- Output shaft of a unit that slides 125 mm and swivels 270°; 1,500 a year.
- Datum: the shoulder that the customer's arm seats on, forward positive.
- Arm: 22 mm bore, key DIN 6885 A 6 x 6 x 45, M8 screw in the shaft's end.
- Guide: a 24 mm lined bush and a lip seal, which run on the rod from the shoulder back to -177 mm.
- Piston: a bronze thrust washer, bore 22, outside 29, seats facing rearward at -208.55; a bronze collar with an M22 x 1 thread clamps it from behind.
- Rear: a square rod, 12.5 mm with 1 mm corners, ends at -222.25, turns this part, and is held by a 4 mm cross pin at -239.25.
- Loads: 880 N out at 8 bar, end blows of about 4 kN, 26.7 N m steady, at most about 85 N m at a swivel stop.

The bush and seal need a hard, smooth skin, so the part starts as ready-chromed 42CrMo4 bar, 24 mm f7. That surface stays as bought; only the ends are turned.

In front, a 50 mm journal of 22 mm takes the arm, with a keyway 3.5 deep and an M8 thread 19 deep. At 85 N m the key's flank sees 7,700 / (39 x 2.5) = 79 MPa.

At the rear the bar steps down to 21.95 mm, which leaves a shoulder for the washer and carries the M22 x 1 thread. The square socket is broached 18 mm deep into a 17.2 mm relief, where the chips break off and on whose far side the square rod butts. That relief is the weakest section for the full torque: 85,000 / 1,290 = 66 MPa. Blows pass through shoulder and thread, so the cross pin only has to hold the square rod.

CAD program (CadQuery, mm):

```python
"""Piston rod. X runs forward along the axis; the arm's shoulder, the brief's datum, is at x = 325."""

import math
import cadquery as cq

edge = 0.5
lead = 0.3
drill_angle = 140
pitches = {5: 0.8, 6: 1, 8: 1.25, 16: 2, 22: 1}
lead_angle = 20  # of a cone that a seal slides over
barrel_x = 88
shaft_x = 325
shaft_end = 375
flange_spigot = 2
buffer_proud = 1.75
square, square_corner = 12.5, 1  # leaves 660 N outward at 6 bar
rod_d = 24  # chromed f7 bar: 483 N backward at 6 bar, within 3% of the rated 495
shaft_d, shaft_tap, shaft_thread = 22, 8, 19
shoulder_lead = 0.5  # long; the rest of the step is square, for the hub of an arm
key_w, key_len, key_depth, key_x = 6, 45, 3.5, 350.5  # DIN 6885 A
keyway_len, keyway_w = key_len + 0.2, key_w - 0.03  # P9
piston_len = 22
piston_x = barrel_x + flange_spigot + buffer_proud
collar_len = 10
collar_thread = 22
collar_play = 0.05
washer_t, end_play = 2.5, 0.2
journal_x = piston_x - collar_len
sleeve_len = collar_len + piston_len + end_play
shoulder_x = journal_x + sleeve_len + washer_t
tail_d = 20.5
tail_len = 7.5
cross_pin_d = 4
cross_pin_x = journal_x + 4
socket_depth, socket_pilot, socket_drilled, socket_mouth = 18, 13, 30, 14.5
socket_relief_d, socket_relief_w = 17.2, 3  # the broach's chips break off here; the square rod butts on its far side


def tan(angle):
    return math.tan(math.radians(angle))


rod_end_d = collar_thread - collar_play
rod_outside = [
    (journal_x, tail_d - 2 * edge), (journal_x + edge, tail_d),
    (journal_x + tail_len, tail_d), (journal_x + tail_len + 1, rod_end_d), (shoulder_x, rod_end_d), (shoulder_x, rod_d),
    (shaft_x - shoulder_lead, rod_d), (shaft_x, rod_d - 2 * shoulder_lead * tan(lead_angle)), (shaft_x, shaft_d),
    (shaft_end - edge, shaft_d), (shaft_end, shaft_d - 2 * edge)]


def point_of(d):
    return d / 2 / tan(drill_angle / 2)


def bored(x, way, *steps, mouth=0, above=1):
    """The room of a hole in the face at x that looks that way: steps of (diameter, depth), with a drill's point and a 90 degree mouth."""
    first = steps[0][0] / 2
    outline = [(0, above), (mouth / 2 + above if mouth else first, above)]
    if mouth:
        outline.append((first, first - mouth / 2))
    for (d, depth), following in zip(steps, [*steps[1:], None]):
        outline.append((d / 2, -depth))
        if following:
            outline.append((following[0] / 2, -depth))
    outline.append((0, -steps[-1][1] - point_of(steps[-1][0])))
    plane = cq.Plane(origin=(x, 0, 0), xDir=(0, 1, 0), normal=(0, 0, -way))
    return cq.Workplane(plane).polyline(outline).close().revolve(360, (0, 0, 0), (0, 1, 0))


def core_of(d):
    return round(d - pitches[d] + 0.01, 1)


def drilled_for(d, thread):
    return thread + 3 * pitches[d]


def mouth_of(d):
    return d + 2 * lead


def tapped(x, way, d, thread):
    return bored(x, way, (d, thread), (core_of(d), drilled_for(d, thread)), mouth=mouth_of(d))


socket_af = square + 0.03

rod = (
    cq.Workplane("XY")
    .polyline([(journal_x, 0), *[(x, d / 2) for x, d in rod_outside], (shaft_end, 0)])
    .close()
    .revolve(360, (0, 0, 0), (1, 0, 0))
)

keyway = (
    cq.Workplane("XY", origin=(key_x, 0, shaft_d / 2 - key_depth))
    .slot2D(keyway_len, keyway_w)
    .extrude(key_w)
)
rod = rod.cut(keyway)

rod = rod.cut(tapped(shaft_end, 1, shaft_tap, shaft_thread))

rod = rod.cut(bored(journal_x, -1, (socket_pilot, socket_drilled), mouth=socket_mouth))
socket_relief = (
    cq.Workplane("YZ", origin=(journal_x + socket_depth, 0, 0))
    .circle(socket_relief_d / 2)
    .extrude(socket_relief_w)
)
rod = rod.cut(socket_relief)
socket = (
    cq.Workplane("YZ", origin=(journal_x, 0, 0))
    .rect(socket_af, socket_af)
    .extrude(socket_depth)
    .edges("|X")
    .fillet(square_corner)
)
rod = rod.cut(socket)

cross_pin_hole = (
    cq.Workplane("XY", origin=(cross_pin_x, 0, 0))
    .circle(cross_pin_d / 2)
    .extrude(tail_d, both=True)
)
rod = rod.cut(cross_pin_hole)

result = rod
```
